Between a valve's flexible PTFE diaphragm and its air cylinder we need a fixed partition. Zero is its face on the diaphragm's rim; mm.

- Housing: bore radius 28.5 to 0.8, then 29 to 12.3; M62 x 2 from 17.3 to 25.8, ending at a flat stop out to radius 33.8.
- Diaphragm rim below: top at 0.1 before clamping, outer radius 28.35, with a 52 x 2 O-ring on it. Nip it by 0.1, no more. Inside the rim, from radius 24.8 inward, the web dips to -2.7. When open, it falls at 30° toward the rim and needs support from above.
- Stem: 15.8 diameter, slides; its plate, radius 17, rises to 7.0.
- Piston: hub and ribs, radius 15.2, down to 21.8; the ribs widen to radius 27 at the deck, at 31.8.

Air at 7 bar presses down with 1,700 N, liquid up with 800 N. A diaphragm leak must drain to the gap round the partition, below its air seal. It is fitted from above. 5,000 a year.

PVDF stands a brief leak of acid and is stiff enough. The piece is injection moulded with its thread; the fits and O-ring grooves are then turned in one chucking.

A brim 3 mm thick lands on the housing's stop. That sets the rim's nip and takes the air's load: 1,700 / 570 = 3 MPa. The M62 x 2 thread holds against the liquid.

The underside has a recess of 17.5 mm radius for the stem's plate, 0.7 mm clear at full lift, with a 30° cone round it for the web. A step at the edge houses the rim's O-ring.

The guide bore is 16 mm across, with a groove for a 15.5 x 2.5 O-ring squeezed 12%. The outer groove takes a 53 x 3 O-ring squeezed by 0.75 mm, so that it follows a swelling housing. Four ribs stiffen the hollow top and take the key. Two 1.2 mm drains run inside two of them.

CAD program (build123d, mm):

```python
"""Retainer."""

from math import acos, cos, degrees, radians, tan
from build123d import *

CORE_DRAFT = tan(radians(0.6))
PLAY = 0.1  # a side, off the inner part of a fit
CHAMBER_R = 24
LEDGE_Z = 57
TONGUE_H = 3
POCKET_R = 28.5
NECK_BORE_R = 29
LOCK_R = 31
LOCK_Z = 78
LOCK_TOP = 86.5
LOCK_BOSS_R = 33.8
RING_R = 48
WEB_R, WEB_T, WEB_SLOPE, VALLEY_R, VALLEY_Z = 7, 0.7, 30, 1, 2
RIM_T = TONGUE_H + 0.8
RIM_NIP = 0.1
CROWN = Vector(CHAMBER_R, 0) - Vector(0, WEB_R).rotate(Axis.Z, -WEB_SLOPE)  # centre of the web's arch
GUIDE_R = 8
PLATE_R = 17
BACKING_EDGE = 1.2
RETAINER_Z, RECESS_R, GUIDE_Z, GLAND_R, GLAND_H = LEDGE_Z + RIM_T - RIM_NIP, PLATE_R + 0.5, 7.7, 12.2, 18.2
TROUGH_Z, CUP_R, CUP_WALL, BRIM_R, BRIM_Z, BRIM_T = 3, 24.6, 3.4, LOCK_BOSS_R, LOCK_TOP - RETAINER_Z, 3
RETAINER_THREAD = LOCK_Z - RETAINER_Z - 0.8
RETAINER_RIBS, RETAINER_RIB_T, DRAIN_Z, DRAIN_D = 4, 3.8, 3.7, 1.2
RIM_GROOVE = (25.9, 0, 1.5 + RIM_NIP)
RETAINER_GROOVE = (26.75, 7.7, 4)
STEM_GROOVE = (10.1, 13.2, 3.2)


def slope(angle):
    return tan(radians(angle))


def section(*corners, plane=Plane.XZ):
    """A closed outline through (radius, height) corners; a third number rounds that corner."""
    with BuildSketch(plane) as sketch:
        Polygon(*[corner[:2] for corner in corners], align=None)
        for u, v, radius in (corner for corner in corners if len(corner) == 3):
            fillet(sketch.vertices().sort_by_distance((u, v, 0))[0], radius)
    return sketch.sketch


def band(r0, r1, z, height):
    return section((r0, z), (r1, z), (r1, z + height), (r0, z + height))


def rib(outline, thickness, toward):
    """A radial rib that thins to thickness at its top (toward 1) or at its bottom (toward -1)."""
    box = outline.bounding_box()
    low, high = [thickness / 2 + box.size.Z * CORE_DRAFT, thickness / 2][::toward]
    with BuildPart() as part:
        extrude(outline, thickness, both=True)
        taper = section((-low, box.min.Z), (low, box.min.Z), (high, box.max.Z), (-high, box.max.Z), plane=Plane.YZ)
        extrude(taper, RING_R, both=True, mode=Mode.INTERSECT)
    return part.part


def on_arch(radius, angle):
    """A point about the centre of the web's arch; the angle counts from its crown, outward."""
    return CROWN + Vector(0, radius).rotate(Axis.Z, -angle)


def valley_angle():
    """Where the dry side leaves the arch and turns up to the rim."""
    return degrees(acos((VALLEY_Z - CROWN.Y) / (WEB_R + WEB_T + VALLEY_R)))


def retainer_outside():
    """Corners of the retainer's turned outside, from the rim's O-ring to the thread."""
    pilot, land, step = POCKET_R - PLAY, NECK_BORE_R - PLAY, RETAINER_GROOVE[1] - 2
    return [(pilot, RIM_GROOVE[2]), (pilot, step - 0.5), (land, step), (land, RETAINER_THREAD - 1.2)]


def retainer_blank(stock=0):
    """The retainer without its grooves. Its brim lands on the body: that sets the rim's squeeze and bears the air's load."""
    nose = on_arch(WEB_R + WEB_T + VALLEY_R, valley_angle())
    nose_r = VALLEY_R - RIM_NIP
    flank, top = nose.X + nose_r, BRIM_Z + BRIM_T
    backing = [(r, VALLEY_Z - RIM_T + (nose.X - r) * slope(WEB_SLOPE) - nose_r / cos(radians(WEB_SLOPE))) for r in (RECESS_R, flank)]
    outside = [(r + stock * (0.5 + z / BRIM_Z), z) for r, z in retainer_outside()]
    with BuildPart() as retainer:
        revolve(section((*backing[0], BACKING_EDGE), (*backing[1], nose_r - 0.05), (flank, 0), (RIM_GROOVE[0], 0),
                        (RIM_GROOVE[0], RIM_GROOVE[2]), *outside, (LOCK_R, RETAINER_THREAD), (LOCK_R, BRIM_Z - stock),
                        (BRIM_R, BRIM_Z - stock), (BRIM_R - 0.04, top), (CUP_R + 2, top),
                        (CUP_R + 1.7, RETAINER_THREAD + 1), (CUP_R + 0.2, RETAINER_THREAD - 1), (CUP_R, TROUGH_Z, 1),
                        (RECESS_R + CUP_WALL, TROUGH_Z, 1), (RECESS_R + CUP_WALL - 0.2, GUIDE_Z + CUP_WALL, 3),
                        (GLAND_R + 0.1, GUIDE_Z + CUP_WALL, 1), (GLAND_R, GLAND_H), (GUIDE_R - stock, GLAND_H),
                        (GUIDE_R - stock / 2, GUIDE_Z), (RECESS_R - 0.1, GUIDE_Z, 0.5)))
        # The ribs take the key that screws it home
        with PolarLocations(0, RETAINER_RIBS):
            add(rib(section((RECESS_R + 1, TROUGH_Z - 0.5), (CUP_R + 1, TROUGH_Z - 0.5), (CUP_R + 1, GLAND_H - 3.5),
                            (GLAND_R - 1, GLAND_H - 3.5), (GLAND_R - 1, GUIDE_Z + 1), (RECESS_R + 1, GUIDE_Z + 1)),
                    RETAINER_RIB_T, 1))
    return retainer.part


with BuildPart() as retainer:
    add(retainer_blank())
    for mouth, groove in ((NECK_BORE_R, RETAINER_GROOVE), (GUIDE_R, STEM_GROOVE)):
        revolve(band(mouth, *groove), mode=Mode.SUBTRACT)
    # The drains to the gap round the retainer start above the web's reach, and run inside two ribs
    with Locations(Plane.XZ * Pos(0, DRAIN_Z)):
        Hole(DRAIN_D / 2)

result = retainer.part
```
